Please design the underside of a walking toy's foot. It carries the wheels and closes the foot from below; 400,000 a year.

Coordinates: x from the foot's middle, y backward from the ankle, z from the floor.

- Foot upper: lower edge at z 4.3, 52.8 mm wide, from y −44.6 to 32. Its 4.8 mm screw bosses at x ±17, y −7 end at z 12.5, and take 2.3 mm screws, 8 long, with 4.4 mm heads. Beside the wheels it is free to z 20.
- Two wheels, 14 mm in diameter and 14 wide, with axles at y −27 and 22.4, z 7.
- A pawl over each wheel, pivoting 1.5 mm behind and 9.9 mm above the axle.
- Axles and pivots are 2 mm steel pins, 18 long and knurled under their heads, and must stay fixed.
- A lamp board, 22 wide and 0.8 thick, stands upright with its rear face at y −35.4.
- A toe lens has two 1.4 mm tabs with 2.7 mm holes at x ±18.4, y −23. Its gate mark is under one of them, at x 21.8, y −23.

The toy weighs 370 g and gets dropped from 850 mm.

I make the sole the chassis of the foot: wheels, pawls, lamp and lens all go in from above, and the upper closes over them. It is one ABS moulding.

The floor is 1.3 mm thick, with a rim that runs down to z 1.5. The rim stiffens it and still leaves 1.5 mm above the ground, so only the wheels touch. Each wheel stands in its own opening, between two cheeks 1.6 mm thick. The opening is 14 mm long, which leaves no play for a whole wheel to pass, but a seated wheel is only 12.9 mm long at the floor. The cheeks stand 0.4 mm off the wheel and rise to z 19.5, so they also carry the pawl's pin. Their holes are 1.98 mm wide and grip the 2 mm pins. These holes lie across the mould's pull, so a side core from each side forms them.

Two tubes, 7.2 mm thick, reach up round the upper's bosses. They locate the two parts, and the screw heads lie deep inside them. Slotted posts hold the lamp board by its edges. Two 2.4 mm pegs take the lens's tabs.

The model, in FreeCAD:

```python
"""Sole."""

import math
import FreeCAD as App
import Part
from FreeCAD import Vector

WALL = 1.3
KNURL_GRIP = 0.02  # before the knurl, which stands 0.15 higher, is counted
PEG_D = 2.4
CLEAR_D = 2.7
HEAD_BORE = 4.9
BOSS_D, TUBE_D, SEAT, NEST = 4.8, 7.2, 1.4, 0.8  # each boss nests in the end of its tube, and so locates the halves
PIN_D = 2
BOARD_T = 0.8
SOLE_Z = 1.5
FOOT_Z = 4.3
FOOT_WAIST = -2
FOOT_ROW = (26.4, -44.6, 32, 2.5, 3.3)
WHEELS_Y = (-27, 22.4)
WHEEL_D = 14
WHEEL_W = 14
PAWL_AT = (1.5, 9.9)
CHEEK_X, CHEEK_T = WHEEL_W / 2 + 0.4, 1.6
SOLE_SCREWS, LENS_PEGS, LENS_GATE = [(17, -7, 9), (-17, -7, 9)], [(18.4, -23), (-18.4, -23)], (21.8, -23)
TOE_BOARD_W = 22
TOE_BOARD_Y = -35.4


def tan(degrees):
    return math.tan(math.radians(degrees))


def inset(points, by):
    """An outline moved inward."""
    turn = math.copysign(1, sum(a[0] * b[1] - a[1] * b[0] for a, b in zip(points, points[1:] + points[:1])))
    out = []
    for a, b, c in zip(points[-1:] + points[:-1], points, points[1:] + points[:1]):
        u = Vector(b[0] - a[0], b[1] - a[1], 0).normalize()
        v = Vector(c[0] - b[0], c[1] - b[1], 0).normalize()
        way = (u + v) * (turn * by / (1 + u.dot(v)))
        out.append((b[0] - way.y, b[1] + way.x))
    return out


def box(x0, x1, y0, y1):
    return [(x0, y0), (x1, y0), (x1, y1), (x0, y1)]


def prism(points, z0, z1, draft):
    """An outline at z0 that narrows by the draft on its way to z1."""
    wires = []
    for z, by in ((z0, 0), (z1, abs(z1 - z0) * tan(draft))):
        corners = [Vector(x, y, z) for x, y in inset(points, by)]
        wires.append(Part.makePolygon(corners + corners[:1]))
    return Part.makeLoft(wires, True, True)


def post(at, d, z0, z1, draft=0.65):
    """A round post or hole, d across at z0, that widens by the draft on its way to z1."""
    length = abs(z1 - z0)
    return Part.makeCone(d / 2, d / 2 + length * tan(draft), length, Vector(at[0], at[1], z0), Vector(0, 0, z1 - z0))


def handle(fullness):
    """The handle of the cubic that draws a quarter of that fullness."""
    return (2 ** (-1 / fullness) - 0.5) / 0.375


def tubes(screws):
    return [post((x, y), TUBE_D, FOOT_Z + meet, FOOT_Z - 0.5) for x, y, meet in screws]


def seat(meet):
    """Where a screw's head bears in its tube."""
    return FOOT_Z + meet - NEST - SEAT


def tube_bores(screws):
    """Nest, clearance hole and room for head and driver."""
    bores = []
    for x, y, meet in screws:
        nest = BOSS_D / 2 + 0.1
        top = FOOT_Z + meet
        bores.append(Part.makeCone(nest, nest + 0.2, NEST, Vector(x, y, top - NEST)))
        bores.append(Part.makeCylinder(CLEAR_D / 2, top + 1, Vector(x, y, 0)))
        bores.append(post((x, y), HEAD_BORE, seat(meet), 0))
    return bores


def foot_outline(z, wall=0.0):
    """The plan of a foot at one height."""
    half, toe, heel, toe_n, heel_n = FOOT_ROW
    half, toe, heel, a, b, waist = half - wall, toe + wall, heel - wall, handle(toe_n), handle(heel_n), FOOT_WAIST
    front = [(half, waist), (half, waist + (toe - waist) * a), (half * a, toe), (-half * a, toe), (-half, waist + (toe - waist) * a), (-half, waist)]
    back = [(-half, waist), (-half, waist + (heel - waist) * b), (-half * b, heel), (half * b, heel), (half, waist + (heel - waist) * b), (half, waist)]
    edges = []
    for poles in (front, back):
        curve = Part.BSplineCurve()
        curve.buildFromPolesMultsKnots([Vector(x, y, z) for x, y in poles], [4, 2, 4], [0, 1, 2], False, 3)
        edges.append(curve.toShape())
    return Part.Wire(edges)


def across(y, z, d, x0=-40, x1=40):
    """A hole along x."""
    return Part.makeCylinder(d / 2, x1 - x0, Vector(x0, y, z), Vector(1, 0, 0))


def sole_pins():
    """Places of the axles and the pawls' pins."""
    return [at for y in WHEELS_Y for at in ((y, WHEEL_D / 2), (y + PAWL_AT[0], WHEEL_D / 2 + PAWL_AT[1]))]


floor = FOOT_Z - WALL
sole = Part.makeLoft([foot_outline(SOLE_Z, 0.9), foot_outline(FOOT_Z, 0.5)], True)
sole = sole.cut(Part.makeLoft([foot_outline(SOLE_Z - 0.5, 2.2), foot_outline(floor, 2.4)], True))

added = tubes(SOLE_SCREWS)
for side in (1, -1):
    added += [prism(box(side * CHEEK_X, side * (CHEEK_X + CHEEK_T), y - 3.4, y + 4.4), FOOT_Z, WHEEL_D / 2 + PAWL_AT[1] + 2.6, 0.5) for y in WHEELS_Y]
    half, front = TOE_BOARD_W / 2, TOE_BOARD_Y - BOARD_T - 0.05
    slot = [(half - 1.2, front - 1), (half + 1.3, front - 1), (half + 1.3, TOE_BOARD_Y + 1.1), (half - 1.2, TOE_BOARD_Y + 1.1),
            (half - 1.2, TOE_BOARD_Y), (half + 0.1, TOE_BOARD_Y), (half + 0.1, front), (half - 1.2, front)]
    added.append(prism([(side * x, y) for x, y in slot], FOOT_Z, FOOT_Z + 6, 0.5))  # holds the lamp board
added += [post(at, PEG_D, FOOT_Z + 2.6, FOOT_Z - 0.5, 1) for at in LENS_PEGS]
sole = sole.multiFuse(added)

removed = [prism(box(-CHEEK_X + 0.05, CHEEK_X - 0.05, y - 7, y + 7), FOOT_Z, 0, -2) for y in WHEELS_Y]
removed.append(post(LENS_GATE, 2.4, FOOT_Z - 0.6, FOOT_Z + 1, 3))  # room for the lens's gate mark
removed += tube_bores(SOLE_SCREWS) + [across(y, z, PIN_D - KNURL_GRIP) for y, z in sole_pins()]

result = sole.cut(removed).removeSplitter()
Part.show(result)
```
